This piece closes the driven column of a welding positioner from behind. Datum: the turning axis at the column's rear face, seen from behind.

The column is 400 mm wide and 200 mm deep, from 706 mm below the axis to 150 mm above. The front piece already supplies the first 50 mm of each side.

- The motor, 130 mm square on the axis, comes out rearwards; its plugs, below it, are undone by hand.
- A hood, centred 45 mm below the axis, takes M5 screws at (±142, +80), (142, −170) and (−142, −155).
- A socket plate, centred 611 mm below the axis, takes M5 screws at ±56 and ±35 mm from its centre; its sockets need 100 × 70 mm behind it.
- A button box 70 mm wide on the right side, centred 115 mm in front of the rear face, takes M5 screws 1 mm below and 109 mm above the axis. Its cable gland, 54 mm above the axis, needs a 25 mm hole.

150 a year.

Because the front supplies 50 mm, this channel has 150 mm legs. The button box then sits wholly on this piece, with its screws 35 mm from the weld seam.

The upper window is 230 × 280 mm, centred behind the hood. It passes the 130 mm motor with room for hands and for the plugs beneath, and still leaves 27 mm from its edge to the hood's screws. The lower window is the 100 × 70 mm that the sockets ask for. Corner radii of 20 and 15 mm keep the openings from ending in sharp notches. Straight from the laser, the upper window's edges would be sharp where hands reach in to the plugs, so both windows have a 0.4 mm chamfer on their inner and outer edges, the same as the rim of the top end.

I use 6 mm S235, laser-cut and folded. At that thickness an M5 thread gets more than its own diameter of length straight in the wall, so none of the ten screws needs a nut or insert inside a closed column. The threads are tapped after welding. The gland's hole goes through the right leg between the box's two screws.

The model, in CadQuery:

```python
"""Head column back. With threads for the button box and a hole for its gland.

The origin lies on the turning axis, in the rear face; y is up and z points into the column, so x runs to the left as seen from behind.
"""

import cadquery as cq

AXIS_Z = 850
EDGE_BREAK = 0.4  # ground on the cut edges of pieces that are too large for the tumbler
TUBE_H = 100
FOOT_T = 15
BASE_TOP = FOOT_T + TUBE_H
COLUMN_X, COLUMN_W, COLUMN_D, COLUMN_TOP = 1150, 400, 200, 1000
COLUMN_T, COLUMN_BEND_R = 6, 8  # plate thickness
COLUMN_FRONT_LEG = 50  # two folded halves, their seams ground flush
COLUMN_BACK_LEG = COLUMN_D - COLUMN_FRONT_LEG
COLUMN_REAR = COLUMN_X + COLUMN_D / 2
FOOT_PLATE_T = 12
PAD_T = 16
SHIM_T = 1
PAD_TOP = BASE_TOP + PAD_T
COLUMN_SEAT = PAD_TOP + SHIM_T
COLUMN_BOTTOM = COLUMN_SEAT + FOOT_PLATE_T
COVER_Z = 805
COVER_SCREWS = [(sx * 142, sy * 125) for sx in (-1, 1) for sy in (-1, 1)]
COVER_WINDOW = (230, 280, 20)
PLATE_Z = 239
PLATE_SCREWS = [(sx * 56, sy * 35) for sx in (-1, 1) for sy in (-1, 1)]
PLATE_WINDOW = (100, 70, 15)
HOOD_KEY = 15  # one lower screw stands this much higher, so that the hood fits only with its vents down
BOX_H = 192
BOX_X, BOX_Z = 1135, COLUMN_TOP - BOX_H / 2
BOX_SCREW_Y = 55
GLAND_PASS = 25
HOOD_SCREWS = [(x, y + HOOD_KEY * (k == 0)) for k, (x, y) in enumerate(COVER_SCREWS)]
BACK_WINDOWS = [(COVER_Z - AXIS_Z, COVER_WINDOW), (PLATE_Z - AXIS_Z, PLATE_WINDOW)]
BACK_THREADS = [(-x, y + z - AXIS_Z) for z, holes in ((COVER_Z, HOOD_SCREWS), (PLATE_Z, PLATE_SCREWS)) for x, y in holes]
BOX_HOLES = [(BOX_Z - AXIS_Z + y, d) for y, d in ((-BOX_SCREW_Y, 5), (0, GLAND_PASS), (BOX_SCREW_Y, 5))]


def channel_section(plane, width, leg, t, r):
    """A folded U: its web's outer face at the plane's x axis, its legs toward the plane's +y."""
    w, bend = width / 2, r + t
    return (
        plane.moveTo(-w, leg)
        .lineTo(-w, bend)
        .tangentArcPoint((-w + bend, 0), relative=False)
        .lineTo(w - bend, 0)
        .tangentArcPoint((w, bend), relative=False)
        .lineTo(w, leg)
        .lineTo(w - t, leg)
        .lineTo(w - t, bend)
        .tangentArcPoint((w - bend, t), relative=False)
        .lineTo(-w + bend, t)
        .tangentArcPoint((-w + t, bend), relative=False)
        .lineTo(-w + t, leg)
        .close()
    )


def column_half(leg):
    top = cq.Workplane("XZ", origin=(0, COLUMN_TOP - AXIS_Z, 0))
    half = channel_section(top, COLUMN_W, leg, COLUMN_T, COLUMN_BEND_R).extrude(COLUMN_TOP - COLUMN_BOTTOM)
    return half.faces(">Y").edges().chamfer(EDGE_BREAK)


back = column_half(COLUMN_BACK_LEG)

# Both windows are broken inside and out, as hands reach in through the upper one
for y, (w, h, r) in BACK_WINDOWS:
    window = cq.Sketch().rect(w, h).vertices().fillet(r).reset()
    back = back.cut(cq.Workplane("XY", origin=(0, y, 0)).placeSketch(window).extrude(COLUMN_T))
    around = cq.selectors.BoxSelector(
        (-w / 2 - 1, y - h / 2 - 1, -1),
        (w / 2 + 1, y + h / 2 + 1, COLUMN_T + 1),
        boundingbox=True,
    )
    back = back.faces("|Z").edges(around).chamfer(EDGE_BREAK)

back = back.cut(cq.Workplane("XY").pushPoints(BACK_THREADS).circle(5 / 2).extrude(COLUMN_T))

for y, d in BOX_HOLES:
    side = cq.Workplane("YZ", origin=(-COLUMN_W / 2, y, COLUMN_REAR - BOX_X))
    back = back.cut(side.circle(d / 2).extrude(COLUMN_T))

result = back
```
